- Protects a 7.5 mm mains cord from sharp bends where it leaves the end of a tool's grip.
- Datum: the point on the cord's axis where it leaves the grip; distances run along the cord.
- The grip's two halves close round the guard. Their opening is 14.7 mm across and passes through a wall 2.5 mm thick. Further in, two ribs leave a gap from 10.05 to 13.95 mm inside; the outer rib's hole is 15.2 mm across.
- The guard must not pull out or turn. A separate clamp takes the cord's pull.
- It should also store a loose M10 drain plug with a 17 mm head while the user empties the tool.
- Wet hands, dirty water, constant flexing.
- 60,000 a year.

Constant flexing calls for a soft, moulded elastomer, so I choose TPE. The sleeve runs about 67 mm out of the grip and tapers from 15 to 11.6 mm. Its wall thins from 3.75 to about 2 mm, so it gets softer towards the free end and the cord bends in a long curve. A small bead finishes the tip.

Inside, a 20 mm square flange, 3.4 mm thick, sits between the two ribs and stops it pulling out. The sleeve is 0.3 mm larger than the opening, so the closing halves squeeze it, but that is too little to stop it turning. 0.15 mm in a 3.75 mm wall is 4%, or about 0.4 MPa in a TPE with a modulus of 10 MPa. On the opening's 115 mm² and with a friction of 0.5 that holds 0.17 Nm, so with a round flange a push of about 9 N at the plug's hole, 19.5 mm off the axis, would turn the guard. That is why the flange is square, with two sides parallel to the tab. I ask the grip's designer for a ledge in each half, between the ribs, 20 mm long and 10 mm from the seam, for one of those sides to lie against. To turn, the flange would have to squeeze its corners, 14.1 mm off the axis, past the ledges.

For the drain plug I add a flat tab, 3 mm thick, with a 9 mm hole and eight slots round it. An M10 thread really measures 9.73 to 9.97 mm, so in a hole of the nominal 10 mm the plug would sit loose and could drop out. The 9 mm hole is at least 0.73 mm smaller than the thread, and the slots let its edge give as the plug goes in. How well it holds is to be tested.

The mould parts through the tab. The bore is straight, so a core pin can draw from each end.

CAD program (OpenSCAD, mm):

```openscad
// Cord guard.

$fn = 96;

CORD_D = 7.5;
SLEEVE_L = 67;
SLEEVE_FLANGE = -12;
STAR = [39, 19.5];
TAB = [[14, 3], [45, 3], [55.5, 25], [35, 37]];

s = SLEEVE_L;
f = SLEEVE_FLANGE;

module sleeve() {
    // profile points are [radius, position along the sleeve]
    rotate([0, 90, 0])
        rotate_extrude()
            polygon([
                [0, f - 1.7],
                [7.5, f - 1.7],
                [7.5, 6],
                [5.8, s - 2],
                for (a = [180:-7.5:90]) [6.7 + 0.6 * sin(a), s - 1.4 + 0.6 * cos(a)],
                for (a = [90:-7.5:0]) [6.7 + 0.6 * sin(a), s - 0.6 + 0.6 * cos(a)],
                [0, s]
            ]);
}

// square, so that ledges in the grip keep the guard from turning
module flange() {
    translate([f - 1.7, -10, -10])
        cube([3.4, 20, 20]);
}

// the two outer corners are rounded, the two in the sleeve stay sharp
module tab_outline() {
    hull() {
        offset(r = 11) offset(delta = -11) polygon(TAB);
        polygon([TAB[0], TAB[1], STAR]);
    }
}

module slot(length, d) {
    hull()
        for (x = [-1, 1] * (length - d) / 2)
            translate([x, 0]) circle(d = d);
}

// the drain plug is stowed here, in a hole smaller than its M10 thread
module star() {
    translate(STAR) {
        circle(r = 4.5);
        for (i = [0:7])
            rotate(i * 360 / 8)
                translate([6, 0]) slot(8, 1.8);
    }
}

module tab() {
    translate([0, 0, -1.5])
        linear_extrude(height = 3)
            difference() {
                tab_outline();
                star();
            }
}

module bore() {
    translate([f - 3, 0, 0])
        rotate([0, 90, 0])
            cylinder(d = CORD_D, h = s - f + 4);
}

difference() {
    union() {
        sleeve();
        flange();
        tab();
    }
    bore();
}
```
